Liquid at 0.5 L/min has to reach a spinning spray disc under each arm of a crop-spraying quadcopter, past the sealed 60 W motor that drives the disc. The body that holds this motor, 28 mm in diameter and 28 mm long, hangs on a tube of 20 mm whose end is 34 mm above the motor's lower face and which has a 4.1 mm cross hole 7 mm further up. A check valve with an M5 thread 5 mm long brings the liquid from above, 19 mm from the axis and, seen from above, 120 degrees clockwise from the cross hole; a shroud below, with a 4 mm hole for the liquid right under the valve, is held by three M3 screws on the same radius, 60, 180 and 300 degrees round from the valve. Rain can run down inside the tube, crop chemicals wet everything, and 2,000 are made a year.

The liquid can cool the motor on its way if the body conducts heat. Even if all 60 W became heat, 0.5 L/min would warm by only 60 / (0.0083 x 4,186) = 1.7 K. So the body is 6061-T6, turned from bar and anodised against the chemicals.

It is 48 mm across. The feed is a straight 4.2 mm hole beside the motor, with 2.9 mm of metal toward the motor and as much outside. The same hole is the core for the valve's M5 thread at the top, so one drilling serves both. The M3 holes for the shroud lie on the same circle.

The motor is bonded into a 28 mm bore from below, against a shoulder. Above it a 16 mm opening lets its cable into the tube. A 28 mm neck, 14 mm high, holds the tube, and an M4 screw through its wall enters the cross hole.

Water in the tube would collect on the motor's lid. A 4 mm drain leads out sideways at that level.

The model, in FreeCAD:

```python
"""Nozzle housing. Z points up, and the motor's lower face is at z = -196."""

import math
import FreeCAD as App
import Part
from FreeCAD import Vector

PITCH = {3: 0.5, 4: 0.7, 5: 0.8, 6: 1.0}
STEM_D = 20
STEM_Z = (-162, -40)
NOZZLE_D, NOZZLE_NECK_D, NOZZLE_Z = 48, 28, (-196, -162, -148)
DISC_MOTOR_D = 28
DISC_MOTOR_L = 28
FEED_R, SHROUD_SCREWS = 19, (60, 180, 300)
WEEP_D, WEEP_RISE, WEEP_L = 4, 1.5, 17  # drains the stem down to the motor's lid
Y = Vector(0, 1, 0)
Z = Vector(0, 0, 1)


def sin(angle):
    return math.sin(math.radians(angle))


def cos(angle):
    return math.cos(math.radians(angle))


def polar(r, angle):
    return r * cos(angle), r * sin(angle)


def turned(profile):
    """Revolves (r, z) about Z."""
    points = [Vector(r, 0, z) for r, z in profile]
    face = Part.Face(Part.makePolygon(points + points[:1]))
    return face.revolve(Vector(0, 0, 0), Z, 360)


DRILL_POINT = 0.3
OVERRUN = 1


def drill(body, bores):
    for at, along, d, depth, kind in bores:
        at = Vector(*at)
        body = body.cut(Part.makeCylinder(d / 2, depth + OVERRUN, at - along * OVERRUN, along))
        if kind == "blind":
            core, end = d - PITCH[d], depth + 4 * PITCH[d]
            body = body.cut(Part.makeCylinder(core / 2, end, at, along))
            body = body.cut(Part.makeCone(core / 2, 0, DRILL_POINT * core, at + along * end, along))
    return body


LEAD_IN = 0.5
STEM_SCREWS_Z = sum(NOZZLE_Z[1:]) / 2
DISC_MOTOR_TOP = NOZZLE_Z[0] + DISC_MOTOR_L
NOZZLE_PROFILE = [
    (NOZZLE_D / 2, NOZZLE_Z[0]),
    (NOZZLE_D / 2, NOZZLE_Z[1] - 1),
    (NOZZLE_D / 2 - 1, NOZZLE_Z[1]),
    (NOZZLE_NECK_D / 2, NOZZLE_Z[1]),
    (NOZZLE_NECK_D / 2, NOZZLE_Z[2] - 1),
    (NOZZLE_NECK_D / 2 - 1, NOZZLE_Z[2]),
]
NOZZLE_INSIDE = [
    (STEM_D / 2 + LEAD_IN, NOZZLE_Z[2]),
    (STEM_D / 2 + 0.03, NOZZLE_Z[2] - LEAD_IN),
    (STEM_D / 2 + 0.03, STEM_Z[0]),
    (8, STEM_Z[0]),
    (8, DISC_MOTOR_TOP),
    (DISC_MOTOR_D / 2 + 0.02, DISC_MOTOR_TOP),
    (DISC_MOTOR_D / 2 + 0.02, NOZZLE_Z[0] + LEAD_IN),
    (DISC_MOTOR_D / 2 + LEAD_IN, NOZZLE_Z[0]),
]
FEED_ANGLE = 150
FEED_AT = polar(FEED_R, FEED_ANGLE)
SHROUD_SPOTS = [polar(FEED_R, FEED_ANGLE + angle) for angle in SHROUD_SCREWS]
NOZZLE_BORES = [
    ((*FEED_AT, NOZZLE_Z[0]), Z, 5 - PITCH[5], NOZZLE_Z[1] - NOZZLE_Z[0], "plain"),
    ((*FEED_AT, NOZZLE_Z[1]), -Z, 5, 8, "tap"),
    *[((x, y, NOZZLE_Z[0]), Z, 3, 8, "blind") for x, y in SHROUD_SPOTS],
    ((0, -NOZZLE_NECK_D / 2, STEM_SCREWS_Z), Y, 4, 5, "tap"),
    ((0, -NOZZLE_D / 2, DISC_MOTOR_TOP + WEEP_RISE), Y, WEEP_D, WEEP_L, "plain"),
]

housing = turned(NOZZLE_PROFILE + NOZZLE_INSIDE)
housing = drill(housing, NOZZLE_BORES)

result = housing.removeSplitter()
Part.show(result)
```
